Please design the middle bone of a robot hand's little finger. Origin on its near hinge axis, z toward the tip, palm at −y. The far axis is parallel, at z = 26. The near joint bends 100°, the far one 80°.

From the near hinge a connector's stem enters: 8 mm wide, palm face at y = −6.3 from z = 9.5, where a screw at z = 12.5 clamps the near joint's rope, back at y = 4.8 to z = 7, 0 from z = 8.2 and −2.3 from z = 11.4, end at 15.8. It has a 2 mm cross hole at y = −2.6, z = 8.4.

At the far hinge two lugs lie against x = ±4.9. Their tabs, 5.4 mm wide and 2.2 mm thick, have holes for M2 screws, 6 mm long, 8.2 and 12.7 mm below the axis. A return spring's 0.6 mm leg starts at x = −2.65, 4.35 mm behind that axis, and runs 7.5 mm down, leaning 15° toward the palm. The tip's heel stops 4.25 mm below it, at y = 4.2 to 6.3.

A 2 mm sheath arrives at the back; its 0.5 mm rope, pulling up to 37 N, must leave on the palm side. Visitors see and touch this piece. Ten a year.

Everything has to share 26 mm, so the inside is laid out first.

The stem's pocket is 8.3 mm wide and open to the palm, and a 2 mm spring pin holds the connector. Its floor follows the step in the stem. That leaves solid nylon behind it, where the lug screw at z = 13.3 bites without meeting the stem.

The lugs' tabs lie in side recesses, with 1.7 mm holes for thread-forming screws. These holes run right through, and the one at z = 13.3 cuts into the sheath's bore. Screws 6 mm long end at x = ±1.1, just clear of the sheath; longer ones would press on it. The sheath's 2.2 mm bore slants in from the back at 52° to the bone and stops inside. The rope goes on through 1.2 mm and leaves over a bell mouth of 4 mm radius, not over an edge.

Both ends are cut round the hinges, with palm-side slopes for half of each joint's travel plus 2°. The back reaches to 4.3 mm from the far axis, as a lip for the heel.

Outside it is a rounded bone, about 20 mm wide near its root and 14 mm at the waist. PA12 powder printing makes the slanted bores; tumbling smooths the skin. The 1.5 mm hole beside the pin lies at z = 9, on both sides, which leaves a web of 0.86 mm between it and the tab's recess. At z = 9.6 only 0.3 mm would be left, which may print ragged or break in the tumbler.

The part in build123d (millimetres):

```python
"""Middle phalanx 26."""

import functools
import math
from bisect import bisect
from build123d import *

X, Y, Z = Vector(1, 0, 0), Vector(0, 1, 0), Vector(0, 0, 1)  # to the thumb, to the back of the hand, to the fingertip
UP, DOWN = (Align.CENTER, Align.CENTER, Align.MIN), (Align.CENTER, Align.CENTER, Align.MAX)
INSERT_L = 4
PILOT = {2: 1.7, 3: 2.5}  # for thread-forming screws
RUN, SLIP = 0.3, 0.15  # play of printed pieces that move, and that are pushed together
TRAVEL = {"spread": (-20, 20), "mcp": (0, 90), "pip": (0, 100), "dip": (0, 80)}
LUG_R = 5.5
INNER_X = 4.6
OUTER_X = INNER_X + RUN
TAB_W = 5.4
TAB_HOLES = (8.2, 12.7)
LIP_Z = 4.3  # the back lips end this far from the axis; a heel across the inner lugs stops on one
COIL_R, COIL_W, LEGS, LEG_SLANT = 4.5, 5.3, (7.5, 6), 15  # its legs lean in toward the middle of the nearer and the farther link
COIL_OUT, LEG_HOLE = COIL_R + 0.45, 1.2
LEG_Y = COIL_OUT - LEG_HOLE / 2  # a leg bears on the back wall of its hole
STEM_X = 4
STEM_L = 15.8
CLAMP_Y = -6.3
STEM_BACK = [(4.8, 7), (0, 8.2), (0, 10.6), (CLAMP_Y + INSERT_L, 11.4), (CLAMP_Y + INSERT_L, 14.6), (-3.3, STEM_L)]  # (y, z)
CROSS_AT, CROSS_PIN = (-2.6, 8.4), (2, 16)  # the spring pin through phalanx and connector
PIN_RECESS, SIDE_HOLE = 4, (1.5, 1.2, 9)  # round that pin's ends; the small hole beside them, clear of the tab's recess: across, y, z
TENDON_HOLE = 1.2
SHEATH_HOLE = 2.2
MOUTH_Y, TENDON_SLANT, SHEATH_STOP = -5, 52, 4  # where a tendon leaves a phalanx; its angle to the bone; its bare length inside
FLARE_R = 4
PALM_FLAT = -5.4
SEAM_W, SEAM_DEPTH, BACK_SEAM_W = 1, 0.8, 1.8  # the seam is wider beyond a sheath's entry
ENTRY_SLOT, ENTRY_POCKET, ENTRY_DEPTH = (6, 1.3, 2.8), 4.5, 1.4  # a long phalanx has a cross slot there (long, wide, how far ahead), a short one a round pocket
MIDDLE_ROWS = [
    (LIP_Z, 8.2, -4.8, 6.8), (5.2, 9.5, -5.6, 7.9), (7.5, 10.2, -6, 8.6), (12, 8.6, -5.8, 6.8),
    (-11, 7.2, -5.6, 5.7), (-8.5, 7.3, -5.8, 6.1), (-5.6, 8, -5.8, 7.1), (-LIP_Z, 7.4, -5.4, 6.5),
]
FULLNESS, LOBE_DIP = 2.8, 0.8  # of the sections: 2 would be an ellipse; the dip between the two lobes of the back
PALM_STEP = (19, 22)  # a proximal phalanx is flat up to here, then ramps up to its belly


def both(half):
    return -half, half


def on(at, along):
    """The place of a screw or hole at a point, with its z axis along a direction."""
    return Plane(at, z_dir=along).location


FLIP = Rot(0, 180, 0)


def hole(d, depth, *places):
    """Holes that go down from each place, against its z axis."""
    with Locations(*places):
        Cylinder(d / 2, depth, align=DOWN, mode=Mode.SUBTRACT)


def boss(d, height, *places):
    with Locations(*places):
        Cylinder(d / 2, height, align=UP)


def block(xs, ys, zs, mode=Mode.ADD, at=Location()):
    with Locations(at * Pos(sum(xs) / 2, sum(ys) / 2, sum(zs) / 2)):
        Box(*(abs(b - a) for a, b in (xs, ys, zs)), mode=mode)


def eased(rows, stations, values):
    """Rows at the given values, on curves that pass through the rows at their stations and never overshoot them."""
    steps = [b - a for a, b in zip(stations, stations[1:])]
    rates = [[(v - u) / h for u, v in zip(a, b)] for a, b, h in zip(rows, rows[1:], steps)]
    slopes = [rates[0], *([2 * p * q / (p + q) if p * q > 0 else 0 for p, q in zip(a, b)] for a, b in zip(rates, rates[1:])), rates[-1]]
    out = []
    for value in values:
        k = min(max(bisect(stations, value) - 1, 0), len(steps) - 1)
        t, h = (value - stations[k]) / steps[k], steps[k]
        out.append([(1 + 2 * t) * (1 - t) ** 2 * a + t * (1 - t) ** 2 * h * p + t * t * (3 - 2 * t) * b + t * t * (t - 1) * h * q for a, b, p, q in zip(rows[k], rows[k + 1], slopes[k], slopes[k + 1])])
    return out


def bone_rows(rows, length, count=19):
    """A phalanx's rows at even steps along its outline."""
    rows, stations = [(z % length, *rest) for z, *rest in rows], [0]
    for a, b in zip(rows, rows[1:]):
        stations.append(stations[-1] + math.hypot(b[0] - a[0], 2 * max(abs(v - u) for u, v in zip(a[1:], b[1:]))))
    return eased(rows, stations, [stations[-1] * k / (count - 1) for k in range(count)])


def bone_section(z, half, palm, back, count=16):
    spots = []
    for k in range(count):
        turn = math.tau * (k / count - 0.25)
        c, s = math.cos(turn), math.sin(turn)
        reach = (abs(c) ** FULLNESS + abs(s) ** FULLNESS) ** (-1 / FULLNESS)
        spots.append((half * c * reach, (palm + back) / 2 + (back - palm) / 2 * s * reach - LOBE_DIP * (k == count // 2), z))
    return Face(Wire([Edge.make_spline(spots, periodic=True, parameters=list(range(count + 1)))]))


@functools.cache
def hinge_room(travel):
    """What a link leaves free round a hinge that lies above it: the lugs' circle, and a slope on the palm side for half the travel."""
    slope = math.tan(math.radians(travel / 2 + 2))
    with BuildPart() as room:
        with BuildSketch(Plane.YZ):
            Circle(LUG_R + RUN)
            Polygon((0, 0), (-12, 0), (-12, -12 * slope), align=None)
        extrude(amount=20, both=True)
    return room.part


@functools.cache
def lug_seats(width, length):
    """Recesses for two outer lugs, their screws' pilot holes, and the hole for a spring's leg."""
    with BuildPart() as seats:
        with BuildSketch(Plane.YZ.offset(OUTER_X), Plane.YZ.offset(-OUTER_X - 10)):
            SlotCenterPoint((0, -(length - width / 2) / 2), (0, 0), width + 2 * SLIP)
        extrude(amount=10)
        boss(PILOT[2], 4 * OUTER_X, *[on((-2 * OUTER_X, 0, -z), X) for z in TAB_HOLES])
        boss(LEG_HOLE, LEGS[0] + 0.6, Rot(-LEG_SLANT, 0, 0) * on((-COIL_W / 2, LEG_Y, 0), -Z))
    return seats.part


TAB_L = TAB_HOLES[-1] + TAB_W / 2


@functools.cache
def bell_mouth(d, angle, neck, reach=1, radius=FLARE_R):
    """A hole that rises to z = 0 and flares out above it, so that a rope leaves it over a curve and not over an edge."""
    with BuildPart() as mouth:
        with BuildSketch(Plane.XZ):
            with BuildLine():
                curve = JernArc((d / 2, 0), (0, 1), radius, -angle)
                rim = curve @ 1 + curve % 1 * reach
                Polyline(curve @ 1, rim, (0, rim.Y), (0, -neck), (d / 2, -neck), curve @ 0)
            make_face()
        revolve(axis=Axis.Z)
    return mouth.part


def tendon_way(travel):
    """The throat of the bell mouth before a hinge, with z the way out; its curve runs out along the palm side where the link ends."""
    end = max(LIP_Z, -MOUTH_Y * math.tan(math.radians(travel / 2 + 2)))
    return Pos(0, MOUTH_Y + FLARE_R, RUN - end) * Rot(TENDON_SLANT, 0, 0) * Pos(0, -FLARE_R - TENDON_HOLE / 2, 0)


def sheath_way(throat):
    """The slanting bore in which a sheath comes in from the back and ends, and the tendon's way on to the palm side."""
    add(throat * bell_mouth(TENDON_HOLE, TENDON_SLANT, SHEATH_STOP + 1, 3), mode=Mode.SUBTRACT)
    hole(SHEATH_HOLE, 20, throat * Pos(0, 0, -SHEATH_STOP))


length = 26
rows = MIDDLE_ROWS
length = length
near = TRAVEL["pip"][1]
far = TRAVEL["dip"][1]
belly = False

dense, hinge = bone_rows(rows, length), Pos(0, 0, length)
flat_to = PALM_STEP[0] if belly else STEM_L + 1
with BuildPart() as phalanx:
    loft([bone_section(*row) for row in dense])
    with BuildSketch(Plane.YZ):  # the seam round its middle
        Rectangle(40, 4 * length)
        with BuildLine():
            inner = [row for row in dense if far or row[0] < length - SEAM_DEPTH][::2]
            palm = Spline(*[((max(y, PALM_FLAT) if z < flat_to else y) + SEAM_DEPTH, z) for z, _, y, _ in inner])
            back = Spline(*[(y - LOBE_DIP - SEAM_DEPTH, z) for z, _, _, y in inner])
            Polyline(palm @ 0, ((palm @ 0).X, 0), ((back @ 0).X, 0), back @ 0)
            top = length + 2 if far else length - SEAM_DEPTH
            Polyline(palm @ 1, ((palm @ 1).X + 1, top), ((back @ 1).X - 1, top), back @ 1)
        make_face(mode=Mode.SUBTRACT)
    extrude(amount=SEAM_W / 2, both=True, mode=Mode.SUBTRACT)
    with BuildSketch(Plane.YZ):  # the flat round the tendon's clamp
        Polygon((PALM_FLAT, 0), (PALM_FLAT, flat_to), (PALM_FLAT - 4, flat_to + 2 * (PALM_STEP[1] - PALM_STEP[0])), (PALM_FLAT - 4, 0), align=None)
    extrude(amount=20, both=True, mode=Mode.SUBTRACT)
    add(FLIP * hinge_room(near), mode=Mode.SUBTRACT)
    with BuildSketch(Plane.YZ):  # pocket for the connector's stem, which seats on its stepped floor
        Polygon((-10, 0), (STEM_BACK[0][0], 0), *STEM_BACK[:-1], (STEM_BACK[-1][0], STEM_L + RUN), (-10, STEM_L + RUN), align=None)
    extrude(amount=STEM_X + SLIP, both=True, mode=Mode.SUBTRACT)
    hole(CROSS_PIN[0], 40, on((20, *CROSS_AT), X))
    for d, spot in ((PIN_RECESS, CROSS_AT), (SIDE_HOLE[0], SIDE_HOLE[1:])):
        hole(d, 10, *[on((side * CROSS_PIN[1] / 2, *spot), -X * side) for side in (-1, 1)])
    if far:
        add(hinge * hinge_room(far), mode=Mode.SUBTRACT)
        add(hinge * lug_seats(TAB_W, TAB_L), mode=Mode.SUBTRACT)
        throat, waist = hinge * tendon_way(far), min(row[3] for row in rows) - LOBE_DIP
        entry = throat.position.Z - (waist - throat.position.Y) / math.tan(math.radians(TENDON_SLANT))
        sheath_way(throat)
        block(both(BACK_SEAM_W / 2), (waist - ENTRY_DEPTH + RUN, 20), (entry, length), Mode.SUBTRACT)
        if belly:
            block(both(ENTRY_SLOT[0] / 2), (waist - ENTRY_DEPTH, 20), [entry + ENTRY_SLOT[2] + z for z in both(ENTRY_SLOT[1] / 2)], Mode.SUBTRACT)
        else:
            hole(ENTRY_POCKET, 10, on((0, waist - ENTRY_DEPTH, entry + ENTRY_DEPTH), -Y))

result = phalanx.part
```
